We need 60 of these a year to join a robot's upper arm, a 75 mm square aluminium tube with 6 mm corners and a 3 mm wall, to its shoulder so that the arm can be unbolted. From the shoulder axis, the shoulder's face lies at x = 100, is 106 high and 100 wide, and has a 64 mm square socket and 24 M4 threads, 14 mm apart in rows 48 mm above and below the centre and 45.5 to each side; the tube starts at x = 104. A 22 × 56 mm rubber stop sits underneath at x = 120, 43 mm below the centre line, on two M4 screws 32 mm apart. The joint bends with up to 841 N m, the stop may be hit with 7 kN if the control fails, and a 7 mm cable passes through, 22 mm to one side.

The tube is 6061, so the collar is too, and the two are welded. I mill it from a block: a 4 mm flange, and a socket that holds the tube over 28 mm. Heat will pull the flange, so its face, spigot and holes are finished after welding.

The body is 86 × 82 mm, which just lets the 7 mm screw heads pass, by 1.5 and 1 mm. At 841 N m the outer row pulls about 1.2 kN a screw. A 63.9 mm square spigot, 2 mm long, centres the arm, and a 59 mm window lets the cable through. On two sides the mouth dips by 7 mm in a curve, which eases the ends of the weld.

The stop's threads go through the 5.4 mm lower wall, which is backed by the tube. Whether that wall takes a 7 kN hit without a dent is still to be tested.

CAD program (FreeCAD, mm):

```python
"""Collar."""

import FreeCAD as App
import Part
from FreeCAD import Vector

CLEARANCE = {2: 2.4, 2.5: 2.9, 3: 3.4, 4: 4.5, 5: 5.5, 6: 6.6, 8: 9, 10: 11}
SLIP = 0.04  # on each side, the spigot is so much under its socket
PAD_HOLES = 32


class NECK:
    x, high, wide, socket = 100, 106, 100, 64
    screws, pitch = (48, 45.5), 14


class COLLAR:
    flange, high, wide, end, dip = 4, 86, 82, 132, 7


BEAM = 75
BEAM_CORNER = 6
ROOT_PAD_X = 120


def rounded(width, height, radius, x, length):
    """A bar along x from the given x, width along y and height along z, with its long edges rounded."""
    bar = Part.makeBox(length, width, height, Vector(x, -width / 2, -height / 2))
    long_edges = [e for e in bar.Edges if abs(e.CenterOfMass.x - x - length / 2) < 1e-6]
    return bar.makeFillet(radius, long_edges)


def drill(places, d, depth, direction):
    """Round holes from each place, along the direction into the material."""
    return [Part.makeCylinder(d / 2, depth, place, direction) for place in places]


def pad_screws(x, y):
    return [Vector(x, y, side * PAD_HOLES / 2) for side in (-1, 1)]


def neck_screws(x):
    row = [NECK.pitch * (k - 2.5) for k in range(6)]
    y, z = NECK.screws
    return [Vector(x, *point) for along in row for point in ((y, along), (-y, along), (along, z), (along, -z))]


c, n, floor = COLLAR, NECK, NECK.x + COLLAR.flange

spigot = rounded(n.socket - 2 * SLIP, n.socket - 2 * SLIP, 9, n.x - 2, 2)
flange = rounded(n.high, n.wide, 3, n.x, c.flange)
sleeve = rounded(c.high, c.wide, BEAM_CORNER + 2, floor, c.end - floor)
collar = spigot.fuse(flange).fuse(sleeve).removeSplitter()

collar = collar.cut(rounded(BEAM + 0.2, BEAM + 0.2, BEAM_CORNER - 0.5, floor, c.end - floor))
collar = collar.cut(rounded(n.socket - 5, n.socket - 5, 6.5, n.x - 2, c.flange + 2))

# a fish mouth eases the weld's ends
collar = collar.cut(Part.makeCylinder(55, c.wide, Vector(c.end - c.dip + 55, 0, -c.wide / 2)))

holes = drill(neck_screws(floor), CLEARANCE[4], c.flange, Vector(-1, 0, 0))
holes += drill(pad_screws(ROOT_PAD_X, -c.high / 2), 4, 6, Vector(0, 1, 0))
collar = collar.cut(holes)

result = collar.removeSplitter()
Part.show(result)
```
